Needed: the cross member by which one side of a welded stainless tray frame rests on a robot's hand.

- It fits between two uprights of 20 × 10 mm tube, which lean toward each other by 8.5° each as they rise. At the member's mid-height their facing sides are 158 mm apart.
- A 3 mm hand plate is welded on top and reaches inward. The hand's two screws are on average 75 mm inboard of the member's middle and 32 mm ahead of it.
- A switch box starts 22 mm below the plate's underside. The member may not stand out beyond the uprights, because a switch between them lies flat against the member's outer face.
- Load, with someone leaning on the middle of the tray's front rim: 205 N at the screws, and 14 N m fore and aft.
- Wiped daily, close to food; 240 a year.

The load sits 75 mm inboard, so the member is twisted as well as bent. A solid flat bar of 20 × 10 mm, standing on edge, handles both. The twist is 205 × 75 = 15.4 N m. The screws sit 32 mm ahead of the middle, so the front end takes up to (79 + 32) / 158 = 70% of it, 10.8 N m or about 22 MPa. Bending adds some 33 MPa, with the fore-and-aft moment taken whole. Stainless 304 has ample reserve.

A height of 20 mm leaves 2 mm above the switch box. The 10 mm thickness equals the uprights', so the faces are flush on both sides.

The bar is sawn to 158 mm at mid-height, with both ends bevelled 8.5° in opposite senses. It is longer at the bottom than at the top and meets the flats of both leaning uprights without a gap. The uprights' corners are rounded by 2 mm, which leaves a groove at each face of the joint; the weld fills it, and is dressed flush. It has no holes, and is polished together with the frame after welding.

CAD program (CadQuery, mm):

```python
"""Hand bar, about its middle: z runs along it toward the robot's front, and y points up. The constants' x, y and z are the robot's own."""

import math
import cadquery as cq

ELBOW_Z = 875
CORE_D = 20
SPACER_L = 22
SPOT_DEPTH = 2
UPPER_Z = 959
TUBE_W, TUBE_H = 20, 10
STRUT_TOP, STRUT_SPLAY = 81, 8.5
PLATE_Z = ELBOW_Z + CORE_D / 2 - SPOT_DEPTH + SPACER_L
SPLAY = math.tan(math.radians(STRUT_SPLAY))
HAND_BAR_Z = PLATE_Z - TUBE_W / 2


def strut_offset(z):
    """How far a strut's middle is from the frame's middle at this height."""
    return STRUT_TOP + (UPPER_Z - TUBE_H - z) * SPLAY


def bar_length(z):
    return 2 * strut_offset(z) - TUBE_W * math.hypot(1, SPLAY)


top = bar_length(HAND_BAR_Z) / 2 - TUBE_W / 2 * SPLAY
bottom = bar_length(HAND_BAR_Z) / 2 + TUBE_W / 2 * SPLAY

result = (
    cq.Workplane("YZ")
    .polyline([(-TUBE_W / 2, -bottom), (TUBE_W / 2, -top), (TUBE_W / 2, top), (-TUBE_W / 2, bottom)])
    .close()
    .extrude(TUBE_H / 2, both=True)
)
```
